This part closes the top of a welded control cabinet and carries its signal light. It also forms the upper edge of the door opening. Measure from the outside of the right-hand wall and from the door plane.
- The shell is 735 mm wide and 325 mm deep outside. Inside, the roof has 731 × 321 mm, with 2 mm radii in the corners.
- At the front both walls return inward, to 34 mm from their outsides. The door opening's top edge must lie 34 mm below the roof's top, flush with these returns.
- The light stands 585 mm from the right-hand wall and 162.5 mm behind the door plane. It has three M4 screws on a 56 mm circle, one of them toward the back, and a cable through the middle.
- The light weighs 0.42 kg and is 408 mm tall.
- Painted, dry hall, dust outside. 40 are needed a year.

Roof and door header can be one piece, which saves a separate strip and a visible seam over the door. I cut it from 2 mm DC01 by laser and bend a 34 mm rim down along the front.

The sheet is 731 × 321 mm with 2 mm corners, so it drops between the walls and is welded there. The rim is 667 mm long and fills the space between the two returns. A 2 mm relief at each end of the bend keeps the sheet from tearing where the rim stops and the flat part runs on behind the returns.

The light gets a 12 mm cable hole and three 6 mm holes for M4 rivet nuts. Plain threads in 2 mm sheet would be too short for a mast 408 mm tall, and nuts inside would be hard to hold.

The model, in build123d:

```python
"""Cabinet roof."""

from math import cos, radians, sin
from build123d import *

def polar(r, angle):
    return r * cos(radians(angle)), r * sin(radians(angle))


def ring(d, count, start=0):
    return [polar(d / 2, start + 360 * k / count) for k in range(count)]


def both(size):
    return -size, size


def about(centres, points):
    return [(cu + u, cv + v) for cu, cv in centres for u, v in points]


SHEET = 2  # thickness; inside bend radius 1 t
BEND = 2 * SHEET  # outside bend radius
RIVET_NUT = {4: (6, 10), 5: (7, 12), 6: (9, 15), 8: (11, 17)}  # hole and length
BASE_W = 985
BODY_W = 660  # the machine's body; the cabinet takes the rest of the base's width
BODY_Y = BASE_W - BODY_W
CAB_L = 735
CAB_W = BODY_Y
CAB_RIM = 34
CAB_Y = CAB_W / 2
TOWER_X, TOWER_HOLES = -585, ring(56, 3, 90)
ALONG_X = Plane.YZ
ORIGIN = [(0, 0)]
CUT = Mode.SUBTRACT


def block(xs, ys, zs, mode=Mode.ADD):
    with Locations((min(xs), min(ys), min(zs))):
        Box(*(abs(b - a) for a, b in (xs, ys, zs)), align=Align.MIN, mode=mode)


def disc(d, z0, z1, at=ORIGIN, on=Plane.XY, mode=Mode.ADD):
    with Locations(*[on.location * Pos(u, v, (z0 + z1) / 2) for u, v in at]):
        Cylinder(d / 2, abs(z1 - z0), mode=mode)


def bore(d, z0, z1, at=ORIGIN, on=Plane.XY):
    disc(d, z0, z1, at, on, CUT)


def prism(sketch, z0, z1, on=Plane.XY, mode=Mode.ADD):
    extrude(on.offset(z0) * sketch, amount=z1 - z0, dir=on.z_dir, mode=mode)


def rounded(w, h, r, at=ORIGIN, angle=0):
    with BuildSketch() as sketch:
        with Locations(*at):
            RectangleRounded(w, h, r, rotation=angle)
    return sketch.sketch


def folded(*corners, t=SHEET):
    """Section of a bent sheet through its outside corners, anticlockwise, with an inside radius of 1 t."""
    outer = [Vector(*c) for c in corners]
    normals = [(b - a).normalized().rotate(Axis.Z, 90) for a, b in zip(outer, outer[1:])]
    inner = [p + (m + n) * (t / (1 + m.dot(n))) for p, m, n in zip(outer, normals[:1] + normals, normals + normals[-1:])]
    with BuildSketch() as sketch:
        with BuildLine():
            for side, r in ((outer, 2 * t), (inner, t)):
                at = side[0]
                for corner, within, m, n in zip(outer[1:], inner[1:], normals, normals[1:]):
                    start, middle, end = [2 * within - corner - way * r for way in (m, (m + n).normalized(), n)]
                    Line(at, start)
                    ThreePointArc(start, middle, end)
                    at = end
                Line(at, side[-1])
            Line(outer[0], inner[0])
            Line(outer[-1], inner[-1])
        make_face()
    return sketch.sketch


def cabinet_cap(rim):
    """Roof or floor, welded into the shell, with the door frame's rim bent up or down."""
    prism(rounded(CAB_L - BEND, CAB_W - BEND, SHEET, [(-CAB_L / 2, CAB_Y)]), 0, SHEET if rim > 0 else -SHEET)
    block((SHEET - CAB_RIM, CAB_RIM - CAB_L - SHEET), (0, BEND + 1), both(SHEET), CUT)
    prism(folded(*[(0, rim), (0, 0), (2 * BEND, 0)][::1 if rim > 0 else -1]), CAB_RIM - CAB_L, -CAB_RIM, ALONG_X)


with BuildPart() as roof:
    cabinet_cap(-CAB_RIM)
    bore(12, -SHEET, 0, [(TOWER_X, CAB_Y)])
    bore(RIVET_NUT[4][0], -SHEET, 0, about([(TOWER_X, CAB_Y)], TOWER_HOLES))

result = roof.part
```
